Cold or gloved fingers lock a ball head with this knob, using up to 1 N m and less than a full turn. It drives a steel screw whose 6 mm knurl is 7 mm long and starts 20 mm from the head's axis. The housing beside it reaches 17.4 mm from that axis within 5 mm of the screw's centre line, and 18 mm at its foot, 12 mm below the screw. The knob needs 1.5 mm of free travel toward it. A plate lies 17.5 mm below the screw, so nothing may sweep beyond a 16 mm radius. Build quantity is 1,500 a year.

Two wings let finger and thumb push as a pair, and show the knob's position by feel. They span about 24 mm, so 1 N m takes some 42 N at each tip, and the sweep stays 4 mm inside the limit. The wings taper from 5.6 to 4.4 mm and are 10 mm deep.

The 11.5 mm hub leaves a 2.8 mm wall around the hole. That hole is 5.9 mm across, so the 6 mm knurl bites into it, and it is blind, with 3 mm of metal closing the outer end. A 10 mm boss stands 1 mm toward the housing and leaves 1.6 mm of travel; the wings, further back, clear the housing's foot by 2 mm.

The knob is milled from square 6061-T6 bar, back first, and black anodised. It has one outline along its whole depth, with 1.6 mm fillets between wings and hub that a 3 mm cutter can follow.

The part in OpenSCAD (millimetres):

```openscad
// Wing knob. Z runs outward along the screw from the start of its knurl, 20 mm from the head's axis.

$fn = 96;

EDGE = 0.3;
KNURL_L = 7;
KNOB_HOLE_D = 5.9;
BOSS_D = 10;
BOSS_L = 1;
KNOB_L = 10;
KNOB_HUB_D = 11.5;
KNOB_SPAN = 24;
WING_ROOT = 5.6;
WING_TIP = 4.4;
WING_FILLET = 1.6;
eps = 0.01;

tip = (KNOB_SPAN - WING_TIP) / 2;
taper = atan((WING_ROOT - WING_TIP) / 2 / tip);  // slope of a wing's flank

// Convex outline, extruded to the knob's length with both rims chamfered
module chamfered() {
    hull() {
        translate([0, 0, EDGE])
            linear_extrude(KNOB_L - 2 * EDGE)
                children();
        linear_extrude(KNOB_L)
            offset(delta = -EDGE)
                children();
    }
}

// The round tips run tangent into the flanks
module wings() {
    hull() {
        polygon([
            [-tip, WING_TIP / 2],
            [0, WING_ROOT / 2],
            [tip, WING_TIP / 2],
            [tip, -WING_TIP / 2],
            [0, -WING_ROOT / 2],
            [-tip, -WING_TIP / 2]
        ]);
        for (side = [-1, 1])
            translate([side * (tip - WING_TIP / 2 * tan(taper)), 0])
                circle(r = WING_TIP / 2 / cos(taper));
    }
}

// Fillet between the hub and one flank, drawn with the flank along x
module fillet_web() {
    y = WING_ROOT / 2 * cos(taper) + WING_FILLET;
    x = sqrt(pow(KNOB_HUB_D / 2 + WING_FILLET, 2) - y * y);
    flare = WING_FILLET + EDGE + eps;

    rotate(-taper)
        difference() {
            linear_extrude(KNOB_L)
                polygon([[0, 0], [x, 0], [x, y]]);
            translate([x, y, 0])
                rotate_extrude()
                    polygon([
                        [0, -eps],
                        [flare, -eps],
                        [WING_FILLET, EDGE],
                        [WING_FILLET, KNOB_L - EDGE],
                        [flare, KNOB_L + eps],
                        [0, KNOB_L + eps]
                    ]);
        }
}

module knob() {
    chamfered() wings();
    chamfered() circle(d = KNOB_HUB_D);
    for (mx = [0, 1], my = [0, 1])
        mirror([mx, 0, 0])
            mirror([0, my, 0])
                fillet_web();
}

module boss() {
    translate([0, 0, -BOSS_L])
        cylinder(d = BOSS_D, h = BOSS_L + eps);
}

module bore() {
    translate([0, 0, -BOSS_L - eps])
        cylinder(d = KNOB_HOLE_D, h = BOSS_L + KNURL_L + eps);
}

difference() {
    union() {
        knob();
        boss();
    }
    bore();
}
```
